At each end of a guide block, on both sides of the rail, an oiled felt 4 mm thick and 8 mm high wipes the rail's groove, and this part holds it against the drag of the moving rail. Measured from the block's underside and the rail's centreline, the window it sits in is 8.2 mm deep, with its floor at z 11, its side at y 24 up to z 21, and a 45 degree slope from there to a roof at z 30; the rail needs everything inside y 10.6. The groove lies at z 19, the felt's back at y 17, and an M3 screw comes up from below at y 20. Fitters must be able to oil the felt in place; 1,600 a year.

I want one part for all four corners, so it must work with either face outward. It is milled from 6061 flat bar, 7.2 mm thick, and follows the window with 0.1 mm of play, cut off straight at y 10.6. Its flat side, close to the window's wall, keeps it from turning on its single screw.

The felt lies in a pocket 4 mm wide that opens toward the rail and ends at y 17, which backs the felt up. The pocket's straight part is 8 mm high, as the felt is; its round ends are what the cutter leaves. A 2.5 mm hole in each face leads to the felt, so an oil can reaches it whichever face is outside. The M3 thread is 6 mm deep and starts in the underside at y 20, which leaves 1.5 mm of metal to the pocket. Black anodising finishes it.

The model, in CadQuery:

```python
"""Wiper holder."""

import math
import cadquery as cq

AXIS_Z = 19  # the middle of the rail's grooves
LEAD_IN = 0.3  # chamfer of bores and seats
PITCH = {3: 0.5}  # ISO metric
WINDOW_Y, WINDOW_FLOOR, WINDOW_KNEE, WINDOW_ROOF = 24, 11, 21, 30
WINDOW_R = 1.6
WAY_Y = 10.6
WIPER_T, WIPER_PLAY = 7.2, 0.1
WIPER_SCREW_Y = 20
WIPER_THREAD = 6
OIL_HOLE_D, OIL_HOLE_AT = 2.5, (15, 17)
FELT_T = 4
FELT_H = 8
FELT_BACK = 17


def tapped(d, thread, lead=LEAD_IN):
    """A blind tapped hole, up from the origin of a YZ workplane."""
    drill_r = (d - PITCH[d]) / 2
    drilled = thread + 2 * PITCH[d]  # The tap drill goes two pitches beyond the thread.
    return [
        (0, 0),
        (d / 2 + lead, 0),
        (d / 2, lead),
        (d / 2, thread),
        (drill_r, thread),
        (drill_r, drilled),
        (0, drilled + drill_r / math.tan(math.radians(59))),
    ]


# The wiper holder, in y and z
slope = WINDOW_ROOF - WINDOW_KNEE
side, roof = WINDOW_Y - WIPER_PLAY, WINDOW_ROOF - WIPER_PLAY
holder = (
    cq.Workplane("YZ")
    .polyline([
        (WAY_Y, WINDOW_FLOOR),
        (side, WINDOW_FLOOR),
        (side, WINDOW_KNEE),
        (WINDOW_Y - slope, roof),
        (WAY_Y, roof),
    ])
    .close()
    .extrude(WIPER_T / 2, both=True)
    .edges("|X exc <Y")
    .fillet(WINDOW_R + WIPER_PLAY)
)

# pocket of the felt
holder = holder.cut(
    cq.Workplane("XZ")
    .center(0, AXIS_Z)
    .slot2D(FELT_H + FELT_T, FELT_T, 90)
    .extrude(-FELT_BACK)
)

# oil holes, from both sides into the pocket
holder = (
    holder.cut(
        cq.Workplane("YZ")
        .center(*OIL_HOLE_AT)
        .circle(OIL_HOLE_D / 2)
        .extrude(WIPER_T / 2, both=True)
    )
    .faces("<X or >X")
    .edges(cq.selectors.RadiusNthSelector(0))
    .chamfer(LEAD_IN)
)

# screw hole
holder = holder.cut(
    cq.Workplane("YZ", origin=(0, WIPER_SCREW_Y, WINDOW_FLOOR))
    .polyline(tapped(3, WIPER_THREAD))
    .close()
    .revolve(360, (0, 0, 0), (0, 1, 0))
)

result = holder
```
